We need a small distance piece for conveyor rollers that turn on fixed axles. One sits at each end of every roller, against the inner ring of a 6204 bearing.

The axle is ground to 20 mm. The inner ring's face is 28.6 mm across; beyond that come the seal and the outer ring, which turn. The ring's face is flush with the end of the roller's hub. At the drive end, a flat rail stands 5 mm from that face and the spacer fills the gap. The axle's end lies in a slot in this rail, 14.3 mm wide and open at the top. At the other end, the same piece sits between the ring and a shaft collar 32 mm across.

It passes on any endways push from the load, up to 300 N, and must slide on by hand. Fourteen go into each robot, which makes 2,800 a year. Indoor use, some dust.

Anything wider than the inner ring could rub on the seal, as the collar's 32 mm face could without a spacer. That leaves a ring between 20 and 28.6 mm.

I take 25 mm outside, which stays 1.8 mm inside the ring's edge all round. The bore is 20.25 mm, loose enough to slide on after plating. The end face has 169 mm², but not all of it bears. The rail's slot leaves about 132 mm². At the bearing, the rounded edge of the bore is up to 1.5 mm wide and leaves only the band from 23 to 25 mm, which is 75 mm². There 300 N presses with 4 MPa, and plain S235 is ample.

The length is 5 mm, set by the gap at the rail. The same length at the other end keeps it to one part number.

At 2,800 a year these are bored and parted from tube in a lathe, many from one length. Tumbling takes off the burrs, which would otherwise tilt the ring, and zinc plating follows.

The part in build123d (millimetres):

```python
"""Roller spacer."""

from build123d import *

HUB_END_Y = 412
BEARING_6204 = (20, 28.6, 47, 14)  # bore, inner ring, outside, width
AXLE_D, _, BEARING_D, BEARING_W = BEARING_6204
RAIL_Y = 417


def discs(d, points=((0, 0),)):
    with BuildSketch(mode=Mode.PRIVATE) as sketch:
        with Locations(*points):
            Circle(d / 2)
    return sketch.sketch


def along(axis, sketch, start, end, mode=Mode.ADD):
    """Extrudes a sketch between two places on an axis. It is drawn in (y, z) for X, (x, z) for Y, (x, y) for Z, or on a plane."""
    plane = axis if isinstance(axis, Plane) else {"X": Plane.YZ, "Y": Plane.XZ, "Z": Plane.XY}[axis]
    if isinstance(axis, str) and axis == "Y":
        start, end = -start, -end
    extrude(plane.offset(start) * sketch, amount=end - start, dir=plane.z_dir, mode=mode)


SPACER_D, SPACER_BORE, SPACER_L = 25, AXLE_D + 0.25, RAIL_Y - HUB_END_Y

with BuildPart() as part:
    along("Z", discs(SPACER_D) - discs(SPACER_BORE), 0, SPACER_L)

result = part.part
```
